Design the rail above a drawer in the front of a small box. It carries the lid's lock. Datum: lower edge, centreline, inner face; right as seen from the front.

- Side walls stand 239 mm apart. Each has a groove 6 mm wide and 4 mm deep, starting level with your inner face.
- Rim at 41.5 mm; outer face 12 mm from the inner.
- A 6 mm deck, its underside at 0, enters 2.8 mm.
- Lock case 52 wide, 21 high, 6.5 deep, top 0.5 above the rim. Its plate lies on the inner face, with 2 x 10 wood screws at 32 and 42 mm either side, height 33.5.
- Key axis central at 33.5: shank 3.6, bit 2 wide reaching 5 below.
- Escutcheon pegs, 3 x 3 mm, at 9 mm either side, height 29.
- Upright locking pin, 3 mm, 82 mm right, mid-thickness. Its 4.2 mm spring stands at height 13 under a 6 mm bush.

Loads: 100 N upward on the lock, 15 mm right; 50 N forward on the pin, 3 mm below the rail. 3,000 a year.

The lock's screws enter the face of the board and not its edge, so 12 mm MDF will do, shaped on a router with drilled pilots.

Tongues 5.8 mm thick and 3.8 mm long fit the side walls. A rebate 6.2 mm high and 3 mm deep takes the deck. The lock's mortise is open at the rim, 52.4 mm wide and 6.7 mm deep with 2.6 mm corners for the cutter; 5.3 mm of wood stay in front of it. The keyhole clears shank and bit. Four pilots of 1.4 x 9 mm share the lid's pull, across the screws: 100 / 4 = 25 N each. As it acts 15 mm off centre, the outer right screw takes 100 x 15 x 42 / (2 x (32² + 42²)) = 11 N more, 36 N in all, which is still little for a 2 mm screw in the board's face.

For the pin, a 6.1 mm bore goes 28.5 mm down from the rim and leaves a 3.4 mm hole for the last 13 mm, which guides the pin and seats its spring. The bore leaves just under 3 mm of wood on either side. The bearing of that hole under 50 N should be tested. Peg holes are 3.3 mm, so that the escutcheon can be lined up in wet glue.

The model, in OpenSCAD:

```openscad
// Front rail. It lies on its outer face, at z = 0, with the inner face at z = 12.
// y runs up from the lower edge, and x to the left as seen from the front.

$fn = 96;

WIDTH = 264;
SKIN = 0.5;  // imitation leather and cloth
WALL = 12;  // stock sheets
BOARD = 6;
THIN = 3;
FIT = 0.2;
MORTISE_CORNER = 2.6;
TONGUE = 4;  // depth of the corner joints
HOUSING = 3;  // depth of the deck's rebate
CORE_W = WIDTH - 2 * SKIN;
INNER_W = CORE_W - 2 * WALL;
RAIL_Z = 43;
JOINT_Z = 85;
RIM_Z = JOINT_Z - SKIN;
RAIL_H = RIM_Z - RAIL_Z;
SHORT_PILOT = 1.4;
SHORT_PILOT_DEPTH = 9;
RING_DROP = 5;  // centres below the lid joint
KEY_DROP = 8.5;
RING_Z = JOINT_Z - RING_DROP;
KEY_Z = JOINT_Z - KEY_DROP;
PEG_HOLE_DEPTH = 3;
PEG_X = 9;
LOWER_PEG_Y = -8;
PEG_HOLE = 3.3;  // the escutcheon is lined up in wet glue with the lid shut
KEYHOLE_D = 5;
KEYHOLE_W = 3;
KEYHOLE_L = 6;
CASE_W = 52;
CASE_H = 21;
CASE_T = 6.5;
LOCK_SCREWS = [for (side = [-1, 1], x = [32, 42]) [side * x, 0]];  // above what stands on the deck: the lock unscrews and lifts out
CELL = 37;
CELLS = 4;
DIVIDER_T = THIN + 2 * SKIN;
GRID = CELLS * CELL + (CELLS - 1) * DIVIDER_T;
PIN_X = (GRID + DIVIDER_T) / 2;
PIN_BORE = 6.1;
PIN_HOLE = 3.4;
PIN_SEAT_Z = 56;

key = KEY_Z - RAIL_Z;
eps = 0.01;

// A board that lies flat, with its lower edge on the x axis.
module board(length, height, thickness, y = 0, z = 0) {
    translate([-length / 2, y, z])
        cube([length, height, thickness]);
}

module cross_blank(height) {
    board(INNER_W, height, WALL);
    // tongues
    board(INNER_W + 2 * (TONGUE - FIT), height, BOARD - FIT, z = WALL - BOARD + FIT);
}

// Open at the lower edge and at the inner face.
module housing(length, width) {
    board(length, width + eps, HOUSING + eps, -eps, WALL - HOUSING);
}

module keyhole(y, grow = 0) {
    translate([0, y, -eps])
        linear_extrude(WALL + 2 * eps) {
            circle(d = KEYHOLE_D + 2 * grow);
            // slot
            hull()
                for (end = [0, KEYHOLE_W / 2 - KEYHOLE_L])
                    translate([0, end])
                        circle(d = KEYHOLE_W + 2 * grow);
        }
}

module peg_holes(y) {
    for (x = [-PEG_X, PEG_X])
        translate([x, y, -eps])
            cylinder(d = PEG_HOLE, h = PEG_HOLE_DEPTH + eps);
}

// lock mortise
module mortise() {
    translate([0, key + KEY_DROP, WALL - CASE_T - FIT])
        linear_extrude(CASE_T + FIT + eps)
            offset(r = MORTISE_CORNER)
                offset(delta = -MORTISE_CORNER)
                    square([CASE_W + 2 * FIT, 2 * (CASE_H + FIT)], center = true);
}

module lock_pilots() {
    translate([0, key, WALL - SHORT_PILOT_DEPTH])
        for (p = LOCK_SCREWS)
            translate(p)
                cylinder(d = SHORT_PILOT, h = SHORT_PILOT_DEPTH + eps);
}

// Stepped hole, down from the upper edge.
module pin_hole() {
    translate([-PIN_X, RAIL_H + eps, WALL / 2])
        rotate([90, 0, 0]) {
            cylinder(d = PIN_BORE, h = RIM_Z - PIN_SEAT_Z + eps);
            cylinder(d = PIN_HOLE, h = RAIL_H + 2 * eps);
        }
}

module rail() {
    difference() {
        cross_blank(RAIL_H);
        housing(CORE_W, BOARD + FIT);
        mortise();
        keyhole(key, FIT);
        lock_pilots();
        pin_hole();
        peg_holes(RING_Z + LOWER_PEG_Y - RAIL_Z);
    }
}

rail();
```
